A chain case on an outdoor cleaning robot has a slot in its wall, through which the chain idler's M6 screw is moved and clamped. Something has to keep that slot shut wherever the screw stands, or dust gets in and oil gets out.

Take the slot's lower end as datum. The slot is 6.6 mm wide and 45.6 mm long, upright. The screw's axis moves from 3.3 to 33.3 mm above the datum. A collar of 12 mm diameter under the screw's head presses on the part. A fixed block sits over the slot's line from 46.3 mm up, with a passage under it 15 mm wide and 2 mm deep. To one side, another moving plate passes 8 mm from the slot's middle line. Below the slot, a fixed lug stands across its line, with its top 31.7 mm below the datum.

We need 400 a year.

The simplest cover is one that travels with the screw, so I make it a flat strip clamped under the collar, with a 6.6 mm hole for the screw.

Its length follows from the two ends of travel. With the screw lowest, the slot's top is 42.3 mm above it; with the screw highest, the slot's bottom is 33.3 mm below. The strip reaches 46 mm up and 34 mm down, 80 mm in all, so it overlaps the slot by 3.7 and 0.7 mm at worst. The hole is therefore 6 mm off the middle, and the long end must point up. The short end can't grow: with the screw lowest, it ends 30.7 mm below the datum, 1 mm above the lug.

The passage under the block sets the section. A 14 mm strip of 1.5 mm sheet leaves 0.5 mm at each side and above, and also clears the moving plate by 1 mm while it stands upright. It must be held so while the screw is tightened: with the screw highest, the play in hole and passage lets its foot swing about 1.5 mm toward that plate. It is laser-cut from 5052 aluminium, with 3 mm corners, then tumbled and anodised. No bend is needed.

CAD program (CadQuery, mm):

```python
"""Slot cover. Moves with the idler's screw, and keeps its slot shut.

The origin is on the screw's axis, in the face that lies on the wall; y points up the slot.
"""

import cadquery as cq

SHEET = 1.5
CLEAR = {3: 3.4, 4: 4.5, 5: 5.5, 6: 6.6, 8: 8.5}
SLOT_COVER, SLOT_COVER_RISE = (14, 80), 6

result = (
    cq.Workplane("XY")
    .center(0, SLOT_COVER_RISE)
    .rect(*SLOT_COVER)
    .extrude(SHEET)
    .edges("|Z")
    .fillet(3)
    .cut(cq.Workplane("XY").circle(CLEAR[6] / 2).extrude(SHEET))
)
```
